- Grips two cables in a motor's terminal box and earths their screens, which are folded back over the jackets.
- Datum: the cable axes' height; x across the box.
- Power cable: 12.2 mm at x -7.5. Feedback cable: 8.8 mm at x 9.5. Either may be 1 mm thinner or 0.8 mm thicker.
- Below lies a toothed metal bed, 31.4 mm wide, its top 1.5 mm under the datum, with an M3 thread at x 1.9.
- The lid's ceiling is 11 mm above the datum.
- A 100 N pull on either cable must be held.
- One per motor, 10,000 a year.

One screw has to load both cables, so the saddle works as a beam with the screw between them. At 0.8 Nm an M3 screw pulls about 1.3 kN. The levers are 9.4 and 7.6 mm, so the power cable gets 0.6 kN and the feedback cable 0.7 kN. With friction of 0.3 on two sides, the weaker grip is about 360 N.

- It is die-cast in A380 and left bare, since paint would insulate the screens.
- The troughs are half-round at the underside, with two teeth 0.5 mm high in each. With nominal cables the saddle stands 1.5 mm off the bed, which is the travel left for thin ones.
- It is 10 mm wide and 9.8 mm high. Bending at the screw hole is about 90 MPa, a little over half of what A380 bears.
- The screw's head sits in a counterbore. On top of the saddle it would hit the lid.
- The hole is 3.9 mm at the foot, so the saddle can tilt to uneven cables.

CAD program (CadQuery, mm):

```python
"""Cable saddle. Drawn shut on its bed. The cables lift it by SADDLE_TRAVEL, and its one screw shares the force between them.

Heights count from the terminal box's underside; the cables' axes lie 14 mm above it, at CABLE_Z.
"""

import cadquery as cq

LEAD_IN = 0.5
CORE_DRAFT = 2.5
M3_HOLE = 3.4
BOX_DRAFT = 2
FRAME_H = 5
LID_H = 22.5
COLLAR_H = 27
PORT_Z = LID_H - COLLAR_H / 2
PORTS = ((-7.5, 14), (9.5, 10))  # place and diameter: power, feedback
CABLES = (12.2, 8.8)  # power and feedback; it takes 1 mm less or 0.8 more
CABLE_Z = FRAME_H + PORT_Z
BED_Y = -28.5
BED_W = 31.4
BED_T = 5.6
TOOTH_H, TOOTH_PITCH, SADDLE_TRAVEL = 0.5, 2.4, 1.5  # two teeth in each trough
SADDLE_H = 7
SADDLE_SINK = 2.8
SADDLE_SCREW_X = 1.9
SADDLE_T, SADDLE_R, SADDLE_COUNTERBORE = 10, 4, 6.5
BED_TOP = CABLE_Z - SADDLE_TRAVEL


def troughs(z):
    """The two cables' ways through the clamp, at the height z, with two teeth round each."""
    ways = cq.Workplane("XY", origin=(0, BED_Y, z))
    for (x, _), d in zip(PORTS, CABLES):
        root = d + 2 * TOOTH_H
        teeth = [(dia, tooth * TOOTH_PITCH / 2 + step) for tooth in (-1, 1) for dia, step in ((root, -0.7), (d, -0.2), (d, 0.2), (root, 0.7))]
        profile = [(x + dia / 2, y) for dia, y in [(0, -BED_T), (root, -BED_T), *teeth, (root, BED_T), (0, BED_T)]]
        ways = ways.polyline(profile).close().revolve(360, (x, 0), (x, 1))
    return ways


foot = cq.Workplane("XY", origin=(0, BED_Y, BED_TOP))
screw = cq.Workplane("XY", origin=(SADDLE_SCREW_X, BED_Y, BED_TOP))

outline = cq.Sketch().rect(BED_W, SADDLE_T).vertices().fillet(SADDLE_R)
counterbore = screw.workplane(offset=SADDLE_H).circle(SADDLE_COUNTERBORE / 2).extrude(SADDLE_SINK, taper=-CORE_DRAFT)
screw_hole = screw.circle((M3_HOLE + LEAD_IN) / 2).extrude(SADDLE_H, taper=BOX_DRAFT)

saddle = (
    foot.placeSketch(outline)
    .extrude(SADDLE_H + SADDLE_SINK, taper=BOX_DRAFT)
    .cut(counterbore)
    .cut(troughs(BED_TOP))
    .cut(screw_hole)
)

result = saddle
```
